The filament of our power triode draws 312 A at 10 V, 50 Hz. It comes from a transformer whose secondary is copper foil. Each of the foil's two ends needs a solid terminal for a cable.

- The foil's ends come out on the flat top of the coil, 56 mm apart. The terminals stand upright there, side by side, and must not touch.
- Each takes one cable lug for M10, 4 mm thick, on its front.
- A capacitor bridges the two terminals, also at the front. Its body is 42 mm wide, 26 mm high and 36 mm deep. Its tabs are 1 mm thick, with holes for M4 that are 56 mm apart and level with the middle of the body.
- The core's yoke lies 35 mm behind the terminals.

The cabinet is closed and its air may reach 55 °C. We use 60 terminals a year.

312 A through a short piece calls for plain copper with a generous section. A flat tag of 40 x 5 mm has 200 mm², or 1.6 A/mm². Beside the 11 mm lug hole 145 mm² remain, which is 2.2 A/mm². Over the 44 mm from foot to lug the loss is about 0.4 W, so the tag doesn't heat the joint.

At 40 mm wide, two tags on a 56 mm pitch leave 16 mm between them, ample for 10 V. The flat of the foot, 34 x 5 mm between rounded corners, is soldered to the foil.

The tag is 64 mm high. Its M4 thread sits 16 mm above the foot, so the capacitor's body ends at 29 mm. The lug hole follows at 44 mm, clear of it. Five millimetres of copper give M4 seven turns of thread, but would give M10 little more than three, so the cable's screw passes through to a nut.

The outline and holes are cut from sheet, then the piece is tapped and deburred.

The model, in CadQuery:

```python
"""Filament tag. The origin is the middle of its front face: y points up, z to the front, and the foot lies at y = -32."""

import cadquery as cq

CLEAR = {2.5: 2.9, 3: 3.4, 4: 4.5, 5: 5.5, 6: 6.6, 8: 9, 10: 11, 12: 13.5, 16: 17.5}  # ISO 273, medium
BAR_T = 5
FILAMENT_TAG_SIZE, FILAMENT_TAG_EYE = (40, 64, BAR_T), 12
FILAMENT_TAG_X = 28
BYPASS_CAPACITOR = (FILAMENT_TAG_X, -16)  # across the filament, so that no RF enters its transformer
BYPASS_SCREW = (BYPASS_CAPACITOR[0] - FILAMENT_TAG_X, BYPASS_CAPACITOR[1])

wide, high, t = FILAMENT_TAG_SIZE
corner = 3

result = (
    cq.Workplane("XY")
    .rect(wide, high)
    .extrude(-t)
    .edges("|Z")
    .fillet(corner)
    .faces(">Z")
    .workplane(origin=(0, 0, 0))
    .pushPoints([(0, FILAMENT_TAG_EYE)])
    .hole(CLEAR[10])
    .faces(">Z")
    .workplane(origin=(0, 0, 0))
    .pushPoints([BYPASS_SCREW])
    .hole(4)
)
```
